Design the rear body shell of a reception robot, 200 a year. It must come off straight backwards with arms and head in place. The front shell has the same outside form, turned round, and meets it 1 mm away in the plane of the shoulder axis, 434 mm wide there.

The shoulder axis is 1,136 mm high, with 22 mm shafts leaving both sides. A neck collar, 225 mm wide at its foot, begins 62 mm above the axis. The skirt below ends at 376.

Mounting posts end on a plane 97 mm behind the axis that leans out 3° toward the foot. Distances down run along that plane from its point nearest the axis, which is 5 mm higher than the axis. M4 posts are at x ±180 (112, 420, 640) and ±40 (130). A 22 mm stop button sits at x 0, 130 down, and gets struck by hand. Two 16 mm panel fittings are at ±40, 700 down. A 220 × 400 hatch is centred 400 down.

Since the front has the same outside, one forming tool serves both shells. I vacuum form 5 mm ABS sheet, then rout, drill and paint it. The tool has about 1.7 times the area of its mouth, so the sheet thins to about 3 mm on average.

The back face leans 3° and lies 100 mm behind the axis, so its inside rests on the posts. Over the shoulders it rolls round the axis at the same 100 mm radius. The sides narrow by 3° away from the seam, which releases the tool.

Pulling it off backwards decides the openings. Each shaft gets half of a 25 mm hole, open at the seam. The neck opening has sides leaning 3° and starts 61 mm above the axis, so the shell clears the collar.

Eight 4.5 mm holes take the post screws. Two of them flank the 22.3 mm stop-button hole at 40 mm, so a blow goes into the posts. The panel fittings get 16.2 mm holes, and the hatch opening leaves 1 mm all round.

The model, in CadQuery:

```python
"""Torso back. The origin lies on the shoulder axis, in the seam's plane; z is up and the shell's outside faces -y.
Heights on the back face run along it from its point nearest the axis."""

import math
import cadquery as cq


def pairs(*points):
    return [(s * x, y) for x, y in points for s in (1, -1)]


WALL, SEAM, DRAFT = 3, 1, 3  # large formed shells
CLEAR = {3: 3.4, 4: 4.5, 5: 5.5, 6: 6.6}  # ISO 273 medium
SKIRT_TOP = 376
SHOULDER_Z = 1136
LEAN = 3
TORSO_R, TORSO_HALF, TORSO_FLAT, TORSO_BEVEL, BEVEL_R, EDGE_R = 100, 217, 203, 42, 40, 10
TORSO_DROP = SHOULDER_Z - SKIRT_TOP - SEAM
SHAFT_HOLE, NECK_OPENING = 25, (61, 9)  # the shells draw off past shafts and collar: the opening's lower edge, the collar's corner (the opening's is 1 larger)
HATCH, HATCH_AT, HATCH_R = (220, 400), -400, 15
STOP_AT, STOP_HOLE, BUTTON_AT, BUTTON_HOLE, SOCKET_AT, SOCKET_HOLE = (0, -130), 22.3, (-40, -700), 16.2, (40, -700), 16.2  # IEC 60947-5-1, GX16
BACK_STUDS = pairs((180, -112), (180, -420), (180, -640))
STOP_STUDS = pairs((40, STOP_AT[1]))
COLLAR_HALF = 113
COLLAR_GAP = 0.8


def face_plane(out):
    """Parallel to the torso's leaning face, so far out from the shoulder axis."""
    lean = math.radians(LEAN)
    normal = cq.Vector(0, -math.cos(lean), math.sin(lean))
    return cq.Plane(origin=normal * out, xDir=(1, 0, 0), normal=normal)


def torso_section(wall=0):
    side = lambda y: (TORSO_HALF + y * math.tan(math.radians(DRAFT)), y)
    corners = [(TORSO_FLAT, -TORSO_R), side(TORSO_BEVEL - TORSO_R), side(TORSO_R)]
    points = corners + [(-x, y) for x, y in corners[::-1]]
    outline = cq.Wire.makePolygon([cq.Vector(x, y) for x, y in points], close=True)
    for y, r in [(TORSO_BEVEL - TORSO_R, BEVEL_R), (-TORSO_R, EDGE_R)]:
        outline = outline.fillet2D(r, [v for v in outline.Vertices() if abs(v.Y - y) < 1e-4])
    if wall:
        outline = outline.offset2D(-wall, "intersection")[0]
    return outline


def torso_body(wall=0, drop=TORSO_DROP):
    """Half of the torso: a bevelled section, run down the leaning face and swung over the shoulder axis."""
    outline = torso_section(wall)
    whole = cq.Sketch().face(outline)
    front = cq.Sketch().face(outline).push([(0, -TORSO_R)]).rect(4 * TORSO_HALF, 2 * TORSO_R, mode="i")
    swing = cq.Workplane("XY").placeSketch(front).revolve(100, (0, 0), (-1, 0))
    half = cq.Workplane("XY", origin=(0, -SEAM / 2 - 4 * TORSO_R, -drop)).box(
        4 * TORSO_HALF, 4 * TORSO_R, drop + 2 * TORSO_R, centered=(True, False, False)
    )
    return (
        cq.Workplane("XY")
        .placeSketch(whole)
        .extrude(-(drop + TORSO_R))
        .union(swing)
        .rotate((0, 0, 0), (1, 0, 0), -LEAN)
        .intersect(half)
    )


def neck_opening():
    """The collar's outline with its gap, seen from behind the robot."""
    z, r = NECK_OPENING
    height = TORSO_R - z + 2 * r
    outline = (
        cq.Sketch()
        .trapezoid(2 * (COLLAR_HALF + COLLAR_GAP / 2), height, 90 - DRAFT)
        .vertices()
        .fillet(r + 1)
    )
    return cq.Workplane("XZ", origin=(0, 0, z + height / 2)).placeSketch(outline).extrude(TORSO_R)


def torso_shell():
    """What front and back share: they come off one tool."""
    shafts = cq.Workplane("YZ").circle(SHAFT_HOLE / 2).extrude(2 * TORSO_HALF, both=True)
    return torso_body().cut(torso_body(WALL)).cut(neck_opening()).cut(shafts)


def height_on_face(along):
    return face_plane(TORSO_R).toWorldCoords((0, along)).z


def hatch_opening():
    return (
        cq.Workplane("XZ", origin=(0, 0, height_on_face(HATCH_AT)))
        .rect(HATCH[0] + 2 * SEAM, HATCH[1] + 2 * SEAM)
        .extrude(2 * TORSO_R)
        .edges("|Y")
        .fillet(HATCH_R + SEAM)
    )


BACK_HOLES = [(STOP_AT, STOP_HOLE), (BUTTON_AT, BUTTON_HOLE), (SOCKET_AT, SOCKET_HOLE)] + [(at, CLEAR[4]) for at in BACK_STUDS + STOP_STUDS]

result = torso_shell().cut(hatch_opening())
for at, d in BACK_HOLES:
    result = result.cut(cq.Workplane(face_plane(TORSO_R)).center(*at).circle(d / 2).extrude(-2 * WALL))
```
